Between the trouser legs of a mascot robot is a tall arched opening. Close it from behind so that it reads as a deep, dark hollow and nobody can reach the works.

Datum: the trousers' lower hem at the front, on the middle line. The opening is 158 mm wide at the hem, 144 at 90 mm up, 124 at 160, 96 at 213, 62 at 246, and ends in a round top at 261. The trousers are a 3 mm plastic shell, curved across and leaning back by 11°. Their outside must show no fastenings here.

A laser scanner's round top, 82 mm across, stands 4 mm below hem height, with its axis 64 mm behind the datum. Keep its view below the hem free, and shield it from things dropped into the hollow. Cables begin 110 mm behind the datum, but for one 3 mm lead: it hangs 78 mm behind the datum and 70 mm to the robot's left, from 107 mm above the hem upward. Indoors; 37 a year.

The hollow needs depth, a floor, and a rim that follows a curved, leaning shell. Forming it would take its own tool and still leave the rim to fit. At 37 a year I print it in PA12 and have it filled and painted dark navy.

The rim laps about 12 mm behind the edge of the opening and is about 2.4 mm thick. Its face copies the inside of the shell with 0.15 mm left for adhesive, so nothing shows outside.

The scoop has walls of 2.5 mm, measured level; where they lean in near the top, about 2 mm is left. Its half-oval section is about 48 mm deep at the bottom and shrinks to 8 at the top, in step with the opening. It is 1 mm wider than the opening on each side, so its edge stays hidden there. At the very top the two are level and the edge can show; the hollow's top must rise by 1 mm before it is printed.

The floor, also 2.5 mm, lies 1 mm above the hem. That clears the scanner by 5 mm, keeps the view free and catches what falls in.

The part in build123d (millimetres):

```python
"""Arch. The dark scoop between the trouser legs: a rim that is glued behind the skirt, and a shelf over the scanner.

The skirt is the trousers' shell. The origin is on the ground under the robot's middle, with the front toward -y and z up; the brief's datum is at (0, -314, 295)."""

import functools
import math
from build123d import *

GLUE = 0.15
SKIRT_WALL = 3.0
SHOE_SOLE = [(0, -320), (62, -337), (122, -382), (182, -405), (242, -410), (308, -394), (372, -355), (424, -293), (452, -205), (455, -105), (442, 0), (411, 130),
             (350, 250), (250, 330), (125, 362), (0, 368)]
SHOE_CREST = [(0, -284), (56, -294), (111, -311), (164, -318), (214, -312), (261, -295), (302, -264), (337, -220), (360, -161), (370, -88), (366, 0), (345, 110),
              (296, 207), (211, 271), (106, 297), (0, 302)]
SKIRT_Z = 295
SKIRT_TOP = 597
SKIRT_EDGE = 8
SKIRT_HEM = [(0, -314), (80, -319), (165, -323), (240, -310), (300, -277), (346, -222), (373, -150), (381, -60), (378, 40), (350, 160), (280, 255), (150, 300), (0, 308)]
SKIRT_WAIST = [(0, -254), (75, -256), (150, -259), (213, -256), (264, -235), (292, -188), (301, -122), (303, -45), (302, 55), (291, 168), (245, 230), (130, 249),
               (0, 251)]
ARCH = [(0, 556), (31, 541), (48, 508), (62, 455), (72, 385), (79, SKIRT_Z)]  # half width, height
FRONT = (0, -1, 0)
CUT = Mode.SUBTRACT


def block(x, y, z, mode=Mode.ADD):
    """A box between the given ends along x, y and z."""
    with Locations((sum(x) / 2, sum(y) / 2, sum(z) / 2)):
        Box(abs(x[1] - x[0]), abs(y[1] - y[0]), abs(z[1] - z[0]), mode=mode)


def closed_curve(points):
    """A closed cubic spline that is as smooth at its first point as at the others."""
    count = len(points)
    ways = [sum(((points[(n - k) % count] - points[(n + k) % count]) * 3 * (math.sqrt(3) - 2) ** k for k in range(1, 9)), Vector()) for n in (0, -1)]
    return Edge.make_spline(points, tangents=ways, periodic=True, parameters=list(range(count + 1)), scale=False)


@functools.cache
def round_plan(name):
    """Points all round one of the half plans, two to each given one, each with the outline's direction there."""
    half = {"sole": SHOE_SOLE, "crest": SHOE_CREST, "hem": SKIRT_HEM, "waist": SKIRT_WAIST}[name]
    given = [Vector(x, y) for x, y in half] + [Vector(-x, y) for x, y in half[-2:0:-1]]
    curve = closed_curve(given).geom_adaptor()
    return [(Vector(curve.Value(k / 2)), Vector(curve.DN(k / 2, 1))) for k in range(2 * len(given))]


def outward(way):
    return Vector(way.Y, -way.X).normalized()


def skirt_ring(z, inset):
    """The skirt's outline at height z, moved in by inset square to its sloping side."""
    t, points = (z - SKIRT_Z) / (SKIRT_TOP - SKIRT_Z), []
    for (a, along_a), (b, along_b) in zip(round_plan("hem"), round_plan("waist")):
        out = outward(along_a + (along_b - along_a) * t)
        points.append(a + (b - a) * t + Vector(0, 0, z) - out * inset * math.hypot(1, (a - b).dot(out) / (SKIRT_TOP - SKIRT_Z)))
    return Wire([closed_curve(points)])


@functools.cache
def skirt_body(wall=0):
    edge = [(SKIRT_TOP - SKIRT_EDGE + (SKIRT_EDGE - wall) * math.sin(a), SKIRT_EDGE - (SKIRT_EDGE - wall) * math.cos(a - 0.2))
            for a in map(math.radians, (12, 32, 52, 71, 90))]
    return Solid.make_loft([skirt_ring(z, inset) for z, inset in [(SKIRT_Z - 15 - wall, wall), *edge]], ruled=True)


FAR = 700


def arch_outline(grow=0):
    """The trouser arch as seen from the front, run on below the hem."""
    half = [Vector(x + grow * (k > 0), -200, z + grow * (k == 0) + 0.6 * grow * (k == 1)) for k, (x, z) in enumerate(ARCH)]
    curve = [Vector(-p.X, p.Y, p.Z) for p in half[:0:-1]] + half
    below = [curve[-1], curve[-1] - Vector(0, 0, 20), curve[0] - Vector(0, 0, 20), curve[0]]
    return Face(Wire([Edge.make_spline(curve), *(Edge.make_line(a, b) for a, b in zip(below, below[1:]))]))


lean = (SKIRT_WAIST[0][1] - SKIRT_HEM[0][1]) / (SKIRT_TOP - SKIRT_Z)

def scoop(grow):
    rings = []
    for half_width, z in [(ARCH[-1][0], SKIRT_Z + 3.5 - grow), *ARCH[-2:0:-1], (6, ARCH[0][1] + grow)]:
        a, y = half_width + 1 + grow, SKIRT_HEM[0][1] + lean * (z - SKIRT_Z)
        rings.append(Wire([closed_curve([Vector(a * math.cos(t), y + (0.55 * half_width + 5 + grow) * math.sin(t), z)
                                         for t in map(math.radians, range(-90, 270, 30))])]))
    return Solid.make_loft(rings)

with BuildPart() as arch:
    extrude(arch_outline(12), 200, FRONT)
    block((-FAR, FAR), (-FAR, 0), (SKIRT_Z, FAR), Mode.INTERSECT)
    add(skirt_body(SKIRT_WALL + 2.5), mode=CUT, clean=False)
    add(scoop(2.5), clean=False)
    add(scoop(0), mode=CUT, clean=False)
    add(skirt_body(SKIRT_WALL + GLUE), mode=Mode.INTERSECT, clean=False)

result = arch.part
```
